- The last link of a small robot arm: from the wrist joint to the tool servo, with the camera's mount on it. Datum: the wrist axis (z), x toward the tool, mm.
- Wrist horn: 19 disc, face at z 17, four M2 threads on a 14 circle; a like idle disc at z -17. The fork slides over both from the end. The horn's centre screw, its head 4.5 across, then goes in through the fork.
- Between them a servo end swings ±90° within a radius of 13.9.
- Tool servo: ears' front face at x 33.5, ear holes at y 11.6 and -16.2, output axis at y 3. Its 22.8 x 12.2 head stands 4.3 further forward, and the boss on it 8.3. The tool flange, 19 across, turns from x 44.5; its hub, 9 across, reaches back to x 42.
- Camera mount: between the sides, screwed at x 23.9 and 31.1, y 7.
- One cable bundle, a 4 mm hose union and a small 3-pin socket end on the idle side.
- 0.1 kg part held; 2.9 N m if the joint stalls.
- 200 a year.

This link sits at the end of the arm, so it should be light. Yet it must survive a stalled 2.9 N m joint. I use two 3 mm cheeks joined by an end wall, printed in resin with that wall down, on supports, as two lugs stand 3.3 mm proud of it. The driven cheek sees about 17 MPa at the camera's screw holes. Its horn holes are reamed for shouldered screws, which carry the torque by shape.

The end wall is 10.5 mm thick because the servo's head and boss stand 8.3 mm into it. An 8.6 mm pocket leaves a 1.9 mm skin in front and 0.5 mm to the flange. The servo goes in from behind, and its ears are screwed to the wall's inner face. Both ear holes lie beyond the cheeks' edges, so the wall extends past them there, furthest in a hump on one side.

Channels inside the cheeks let the fork slide over horn and idle disc. On the idle side stand a bridge to tie the cables to and a saddle that holds the hose union and the socket side by side. A small lug stands on each side of the flange.

The part in build123d (millimetres):

```python
"""Wrist fork."""

import math
from build123d import *

TOOL_OFFSET = 3  # the tool axis passes beside the wrist pitch axis
POCKET_PLAY = 0.25
HORN_D = 19
HORN_FACE = 17
HORN_CIRCLE = 14
HORN_HUB_D = 9
HORN_HOLES = [(HORN_CIRCLE / 2 * math.cos(math.radians(a)), HORN_CIRCLE / 2 * math.sin(math.radians(a))) for a in (45, 135, 225, 315)]
PILOT_D, PILOT_DEPTH = HORN_D + 0.2, 1  # the recess that centres a link on its horn
FITTED_D, FITTED_L = 3, 2  # the horn screws have shoulders, which stand in reamed holes and carry the torque as dowels do
FITTED_PRINTED = FITTED_D - 0.1  # in the links these holes are drawn as printed, with stock for the reamer
HORN_SEAT = HORN_FACE + FITTED_L + 0.05  # where their heads bear: they clamp the link just before the shoulders land
CENTRE_HOLE = 4.8
M16_HOLE = 1.9
M16_HEAD = 3.4
M2_HOLE, M2_HEAD = 2.4, 4.3
TAPPING_PILOT = 1.7
GLUE_PLAY = 0.2  # on the diameter of a printed hole
TICK_W, TICK_DEPTH, TICK_L = 0.6, 0.4, 4  # zero marks, a pair at each axis
PIN_PITCH = 2
PLUG_T = 3.6
PLUG_IN = 5
WIDE, NARROW = (PIN_PITCH, PLUG_T, PLUG_IN), (1.25, 3.2, 3.5)  # pitch, thickness and depth; the narrow kind is Molex PicoBlade, 1 A
SOCKET_WALL = 0.6
FORK_IN, FORK_OUT, FORK_BOSS = HORN_FACE - PILOT_DEPTH, 19, 20
FORK_R = 11.3
CHEEK_W = 22.2
FORK_EDGE = 0.7
WINDOW_EDGE = 1
TIE_W = 2.5
TIE_SPAN = 7.4
BRIDGE_L, BRIDGE_H, TUNNEL_H = 6, 2.5, 1.4  # the bridge on the idle side, to which the cables are tied
ELBOW_TIE_X = 14.5
ELBOW_TIE_Y = 3
WRIST_TIE_X, WRIST_TIE_Y = 26, 1.2  # beside the hose's barb, which leaves the hose room to swing as the wrist turns
UNION_D, UNION_L, EYE_WALL = 4, 4, 1.4  # a barbed union at each end of the arm's hose
WRIST_UNION = (36, -5.5, -24)
WRIST_SOCKET_Y = 0.6
MICRO_L = 22.8
MICRO_W = 12.2
MICRO_AXIS = 6.1
MICRO_MID = MICRO_AXIS - MICRO_L / 2
MICRO_EAR_PITCH = 27.8
MICRO_HOLES = [(MICRO_MID + s * MICRO_EAR_PITCH / 2, 0) for s in (1, -1)]
WRIST_L, WRIST_TIP_W, WRIST_WALL, WRIST_SKIN = 44, 21, 10.5, 1.9
WRIST_CROWN = [(-10.5, 15), (-15.7, 7.5), (-15.7, 3.5), (-18.7, 3.5)]  # y and half width of the end wall, up to the ear screw
WRIST_CHIN = [(10.5, 10), (15, 6)]
GUARD_AT, GUARD_SIZE, GUARD_H = (7.7, 13.8), (5.6, 4), 3.3  # a lug on each side of the flange
BRACKET_X = 27.5
BRACKET_SCREWS = [(BRACKET_X + s * 3.6, 7) for s in (1, -1)]
BRACKET_SEAT = FORK_OUT - 1.2
UP = (Align.CENTER, Align.CENTER, Align.MIN)
OVER = Rot(180, 0, 0)
ELBOW_TIE, WRIST_TIE = (Pos(x, y, -FORK_OUT) * OVER for x, y in ((ELBOW_TIE_X, ELBOW_TIE_Y), (WRIST_TIE_X, WRIST_TIE_Y)))


def level(z, side=1):
    """The plane at z on the horn side (1) or at -z on the idler side (-1), facing out."""
    return Plane((0, 0, side * z), x_dir=(1, 0, 0), z_dir=(0, 0, side))


def plug_outline(pins, grown=0, kind=WIDE):
    pitch, thickness, _ = kind
    with BuildSketch() as outline:
        Rectangle(pins * pitch + 0.6 + 2 * grown, thickness + 2 * grown)
        if not grown:
            with Locations((0, thickness / 2)):  # key
                Rectangle(pitch, 0.6)
    return outline.sketch


def horn_room(r):
    """What a fork of end radius r gives up to horn and idler: a channel that they slide into, the screw holes and the zero marks."""
    with BuildPart() as room:
        for side, hole in ((1, FITTED_PRINTED), (-1, M2_HOLE)):
            with BuildSketch(level(FORK_IN - 1, side)):
                Circle(PILOT_D / 2)
                Rectangle(2 * r, PILOT_D, align=(Align.MAX, Align.CENTER))
            extrude(amount=PILOT_DEPTH + 1)
            with Locations(level(HORN_FACE, side)):
                Cylinder(CENTRE_HOLE / 2, 4, align=UP)
                with Locations(*HORN_HOLES):
                    Cylinder(hole / 2, 4, align=UP)
            with Locations(level(HORN_SEAT, side)), Locations(*HORN_HOLES):
                Cylinder(M2_HEAD / 2, 2, align=UP)
        with Locations((0, 0, FORK_BOSS)), PolarLocations(r, 3, 90, 270):
            Box(2.4, TICK_W, 2 * TICK_DEPTH)
    return room.part


def cheeks(outline):
    """Both cheeks of the fork, each with a round boss, over the horn or the idler."""
    with BuildPart() as pair:
        extrude(outline.moved(Pos(0, 0, FORK_IN)), FORK_OUT - FORK_IN, dir=(0, 0, 1))
        fillet(pair.faces().sort_by(Axis.Z)[-1].edges(), FORK_EDGE)
        with Locations((0, 0, FORK_IN)):
            Cylinder(FORK_R, FORK_BOSS - FORK_IN, align=UP)
        fillet(pair.faces().sort_by(Axis.Z)[-1].edges(), FORK_EDGE)
        mirror(about=Plane.XY)
    return pair.part


def tie_bridge(lift=0):
    """Its feet stand on z = -lift; the leads lie on it along x, and their tie passes under it."""
    with BuildPart() as bridge:
        with BuildSketch(Plane.XZ) as section, Locations((0, -lift)):
            Rectangle(BRIDGE_L, BRIDGE_H + lift, align=(Align.CENTER, Align.MIN))
            fillet(section.vertices().group_by(Axis.Y)[-1], WINDOW_EDGE)
            Rectangle(TIE_W + 0.5, TUNNEL_H + lift, align=(Align.CENTER, Align.MIN), mode=Mode.SUBTRACT)
        extrude(amount=TIE_SPAN / 2, both=True)
    return bridge.part


def tick():
    """A zero mark in the face z = 0, from the origin along x."""
    with BuildPart() as mark:
        Box(TICK_L, TICK_W, 2 * TICK_DEPTH, align=(Align.MIN, Align.CENTER, Align.CENTER))
    return mark.part


wall, seat = WRIST_L - WRIST_WALL, Plane((WRIST_L - WRIST_WALL, TOOL_OFFSET, 0), x_dir=(0, 1, 0), z_dir=(1, 0, 0))
tip = WRIST_TIP_W / 2
with BuildSketch() as outline:
    Polygon((0, CHEEK_W / 2), (0, -CHEEK_W / 2), (wall, -tip), (WRIST_L, -tip), (WRIST_L, tip), (wall, tip), align=None)
half = [*reversed(WRIST_CROWN), (-tip, FORK_IN), (tip, FORK_IN), *WRIST_CHIN]
with BuildPart() as fork:
    add(cheeks(outline.sketch))
    with BuildSketch(Plane.YZ.offset(wall)) as end_wall:
        Polygon(*[(y, -z) for y, z in half], *reversed(half), align=None)
        fillet(end_wall.vertices().filter_by(lambda v: abs(v.X) > tip + 1), 1.2)
    extrude(amount=WRIST_WALL, dir=(1, 0, 0))
    with BuildSketch(Plane.YZ.offset(WRIST_L)):
        with Locations((GUARD_AT[0], 0)), GridLocations(0, 2 * GUARD_AT[1], 1, 2):
            RectangleRounded(*GUARD_SIZE, 1)
    extrude(amount=GUARD_H)
    with BuildSketch(seat):  # pocket for the micro servo's gear head
        with Locations((MICRO_MID, 0)):
            RectangleRounded(MICRO_L + POCKET_PLAY, MICRO_W + POCKET_PLAY, 0.6)
    extrude(amount=WRIST_WALL - WRIST_SKIN, mode=Mode.SUBTRACT)
    with Locations(seat):
        Cylinder(HORN_HUB_D / 2 + 0.3, WRIST_WALL, align=UP, mode=Mode.SUBTRACT)
    add(seat.offset(WRIST_WALL).location * Pos(-HORN_D / 2 - TICK_L, 0) * tick(), mode=Mode.SUBTRACT)
    with Locations(seat), Locations(*MICRO_HOLES):
        Cylinder(TAPPING_PILOT / 2, WRIST_WALL, align=UP, mode=Mode.SUBTRACT)
    for side in (1, -1):
        with Locations(*[(x, y, side * FORK_OUT) for x, y in BRACKET_SCREWS]):
            Cylinder(M16_HOLE / 2, 2 * (FORK_OUT - FORK_IN), mode=Mode.SUBTRACT)
            Cylinder(M16_HEAD / 2, 2 * (FORK_OUT - BRACKET_SEAT), mode=Mode.SUBTRACT)
    add(WRIST_TIE * tie_bridge())
    with BuildSketch(Plane.YZ.offset(WRIST_UNION[0])) as saddle:  # holds the hose's union and the tool servo's socket
        _, y, z = WRIST_UNION
        side, top = y - UNION_D / 2 - EYE_WALL, z - UNION_D / 2 - EYE_WALL - GLUE_PLAY
        with Locations((side, top)):
            Rectangle(WRIST_SOCKET_Y + UNION_D + GLUE_PLAY - side, -FORK_OUT - top, align=(Align.MIN, Align.MIN))
        fillet(saddle.vertices().group_by(Axis.Y)[0], 1)
        with Locations((y, z)):
            Circle((UNION_D + GLUE_PLAY) / 2, mode=Mode.SUBTRACT)
        with Locations((WRIST_SOCKET_Y, z)):
            add(plug_outline(3, SOCKET_WALL + GLUE_PLAY / 2, NARROW), mode=Mode.SUBTRACT)
    extrude(amount=UNION_L / 2, both=True)
    add(horn_room(FORK_R), mode=Mode.SUBTRACT)

result = fork.part
```
